Vacuum has to pass from a standing hose into a gripper's turning neck. This part is the standing ring round that neck.

The neck's journal is 100 mm across and turns at up to 400°/s; its cross holes lie at mid-height. Between the neck's shoulder and the gripper plate there are 72.4 mm, of which 0.4 is play. Two plastic guide bushes, one at each end, have a body 118 × 8 and a flange 2 thick outside the ring. Two lip seals, 100 × 115 × 9, go inside them.

Angles run anticlockwise from ahead, seen from above. The hose's elbow has a G1/2 thread and points to 125°. At 270° a stay, 24 wide and 4 thick, reaches in at mid-height to a radius of 63 and must keep the ring from turning, without carrying its weight.

Supply is −0.8 bar, in dusty air. 1,500 a year.

The stack settles the height: 72.4 less two 2 mm flanges and 0.4 of play leaves 68 mm. Everything inside is round and coaxial, so the ring is turned from 6061 aluminium, which keeps the wrist light. Port and slot are milled afterwards.

From each end the bore steps down: 118 mm for the bush, 115 for the seal, then 110. That middle part leaves 5 mm round the journal, so air from the port reaches the cross holes at any angle. A short cone leads each seal into its seat.

The outside is 136 mm. At 125° a spot-faced G1/2 port opens into the chamber.

The stay's slot is 24.4 mm wide, so the ring can barely turn, but 40 high and 1 mm deeper than the tip. The stay therefore neither lifts the ring nor presses it against the neck. The outside has no spanner flat. A single one would be no use: the side opposite is round, so a spanner would find no parallel pair to grip. Screw the elbow in before the bushes, whose flanges stand 2 mm proud of the ring's two end faces: hold the ring by these faces, in soft jaws.

The model, in build123d:

```python
"""Neck collar."""

import math
from collections import namedtuple
from build123d import *

STOCK = 4  # how far out a facing or a flat is cut, less 1 or 2
LEAD_IN = 1
PITCH = {3: 0.5, 4: 0.7, 5: 0.8, 6: 1, 8: 1.25, 10: 1.5, 12: 1.75, 16: 2, 20: 1.5, 24: 3, 32: 1.5, 13.16: 1.337, 20.955: 1.814}
TAP_DRILL = {3: 2.5, 4: 3.3, 5: 4.2, 6: 5, 8: 6.8, 10: 8.5, 12: 10.2, 16: 14, 20: 18.5, 32: 30.5, 13.16: 11.8, 20.955: 19}
G_HALF = 20.955
COLLAR, SUPPLY_ANGLE = (136, 68), 125  # the angle from ahead
COLLAR_ROOM = 110
COLLAR_SEAL = (100, 115, 9)
COLLAR_SEAT = (118, 8)
STAY = 24
STAY_TIP = 63
CUT = Mode.SUBTRACT
SIDE = Rot(90, 0, 0)
AHEAD = Rot(0, 90, 0) * Rot(0, 0, 90)


def outline(points):
    """A closed wire through (x, y), or (x, y, radius) where the corner is round."""
    ends = []
    for before, point, after in zip([points[-1], *points], points, [*points[1:], points[0]]):
        at = Vector(*point[:2])
        if len(point) == 2:
            ends.append((at, None, at))
            continue
        u, v = (Vector(*before[:2]) - at).normalized(), (Vector(*after[:2]) - at).normalized()
        half = math.acos(u.dot(v)) / 2
        run = point[2] / math.tan(half)
        ends.append((at + u * run, at + (u + v).normalized() * (point[2] / math.sin(half) - point[2]), at + v * run))
    edges = []
    for (start, middle, end), following in zip(ends, [*ends[1:], ends[0]]):
        edges += [Edge.make_three_point_arc(start, middle, end)] if middle is not None else []
        edges.append(Edge.make_line(end, following[0]))
    return Wire(edges)


def belt(wheels, grow=0):
    """A closed wire laid anticlockwise round wheels (x, y, radius); a negative radius is a hollow corner."""
    if len(wheels) == 1:
        return Wire([Edge.make_circle(wheels[0][2] + grow, Plane((*wheels[0][:2], 0)))])
    pairs = list(zip(wheels, [*wheels[1:], wheels[0]]))
    normals = [math.atan2(b[1] - a[1], b[0] - a[0]) - math.acos((a[2] - b[2]) / math.dist(a[:2], b[:2])) for a, b in pairs]
    rim = lambda wheel, turn: Vector(wheel[0] + (wheel[2] + grow) * math.cos(turn), wheel[1] + (wheel[2] + grow) * math.sin(turn))
    edges = []
    for (a, b), come, go in zip(pairs, [normals[-1], *normals], normals):
        wrap = (go - come) % math.tau if a[2] > 0 else -((come - go) % math.tau)
        edges += [Edge.make_three_point_arc(rim(a, come), rim(a, come + wrap / 2), rim(a, go)), Edge.make_line(rim(a, go), rim(b, go))]
    return Wire(edges)


def slot(x, y, length, height):
    return [(x - (length - height) / 2, y, height / 2), (x + (length - height) / 2, y, height / 2)]


def stack(*layers, edge=0, ends=(-1,)):
    """A solid through (z, wire) layers, with the edges of its first (0) or last (-1) layer rounded."""
    solid = Solid.make_loft([Pos(0, 0, z) * wire for z, wire in layers], ruled=True)
    if not edge:
        return solid
    return solid.fillet(edge, [e for e in solid.edges() if any(abs((e @ 0).Z - layers[k][0]) + abs((e @ 1).Z - layers[k][0]) < 1e-4 for k in ends)])


def profile(points):
    """Half of a turned section, from (radius, z) points."""
    return Face(SIDE * outline(points))


def turned(points):
    return Solid.revolve(profile(points), 360, Axis.Z)


def mirrored(points):
    return [(r, -z, *rest) for r, z, *rest in reversed(points)]


def drum(diameter, z0, z1, at=(0, 0)):
    return Solid.make_cylinder(diameter / 2, abs(z1 - z0), Plane((*at, min(z0, z1))))


def block(x0, x1, y0, y1, z0, z1):
    return Solid.make_box(abs(x1 - x0), abs(y1 - y0), abs(z1 - z0), Plane((min(x0, x1), min(y0, y1), min(z0, z1))))


Facing = namedtuple("Facing", "on d bore")  # a round land, with an opening in its middle
Seat = namedtuple("Seat", "on d depth start", defaults=(0,))  # a bore with a lead-in, from start to depth below the face
Groove = namedtuple("Groove", "on d start width")  # behind a bore's wall: a circlip's groove, or a land on the far side
Land = namedtuple("Land", "on width height")  # a flat that the side of a mill cuts, across its x
Window = namedtuple("Window", "on length height depth")  # a slot with round ends and a lead-in
Holes = namedtuple("Holes", "on spots d depth kind", defaults=("drill",))  # kind: drill, flat, tap or ream


def pilot_depth(holes):
    return holes.depth + (math.ceil(3 * PITCH[holes.d]) if holes.kind == "tap" else 2 * (holes.kind == "ream"))


def removed(feature):
    """The metal that a feature takes away."""
    if isinstance(feature, Facing):
        return [feature.on * drum(feature.d, 0, STOCK + 1)]
    if isinstance(feature, Groove):
        return [feature.on * drum(feature.d, -feature.start, -feature.start - feature.width)]
    if isinstance(feature, Land):
        return [feature.on * block(-feature.width / 2, feature.width / 2, -feature.height / 2, feature.height / 2, 0, STOCK + 2)]
    if isinstance(feature, Window):
        rim = slot(0, 0, feature.length, feature.height)
        return [feature.on * stack(*[(z, belt(rim, grow)) for z, grow in ((-feature.depth, 0), (-LEAD_IN, 0), (0.5, LEAD_IN + 0.5))])]
    r = feature.d / 2
    if isinstance(feature, Seat):
        top = -feature.start
        return [feature.on * turned([(0, -feature.depth), (r, -feature.depth), (r, top - LEAD_IN), (r + LEAD_IN, top), (r + LEAD_IN, top + 0.01), (0, top + 0.01)])]
    above = 8 if feature.kind == "flat" else 1.5
    core = TAP_DRILL[feature.d] / 2 if feature.kind == "tap" else r
    deep = pilot_depth(feature)
    tip = [(0, -deep - 0.6 * core * (feature.kind != "flat")), (core, -deep)]
    step = [(core, -feature.depth), (r, -feature.depth)] if core != r else []
    hole = turned([*tip, *step, (r, above), (0, above)])
    return [feature.on * Pos(*spot) * hole for spot in feature.spots]


def machine(features):
    for feature in features:
        add(removed(feature), mode=CUT)


ONE = [(0, 0)]


def revolved(points, *features):
    with BuildPart() as piece:
        revolve(profile(points), Axis.Z)
        machine(features)
    return piece.part


SEAL_FLOOR = COLLAR[1] / 2 - COLLAR_SEAT[1] - 1 - COLLAR_SEAL[2]
COLLAR_END = [(COLLAR_ROOM / 2, SEAL_FLOOR), (COLLAR_SEAL[1] / 2, SEAL_FLOOR), (COLLAR_SEAL[1] / 2, SEAL_FLOOR + COLLAR_SEAL[2] - 0.5), (COLLAR_SEAT[0] / 2, SEAL_FLOOR + COLLAR_SEAL[2] + 1),
              (COLLAR_SEAT[0] / 2, COLLAR[1] / 2 - 1), (COLLAR_SEAT[0] / 2 + 1, COLLAR[1] / 2), (COLLAR[0] / 2 - 1, COLLAR[1] / 2), (COLLAR[0] / 2, COLLAR[1] / 2 - 1)]
COLLAR_SECTION = [*COLLAR_END, *mirrored(COLLAR_END)]
SUPPLY_PORT = Rot(0, 0, SUPPLY_ANGLE) * Pos(COLLAR[0] / 2 - 2, 0) * AHEAD
COLLAR_PORT = [Holes(SUPPLY_PORT * Pos(0, 0, 2), ONE, 32, 2, "flat"), Holes(SUPPLY_PORT, ONE, G_HALF, 17, "tap")]
COLLAR_SLOT = Window(Pos(0, -COLLAR[0] / 2) * SIDE * Rot(0, 0, 90), 40, STAY + 0.4, COLLAR[0] / 2 - STAY_TIP + 1)

result = revolved(COLLAR_SECTION, *COLLAR_PORT, COLLAR_SLOT)
```
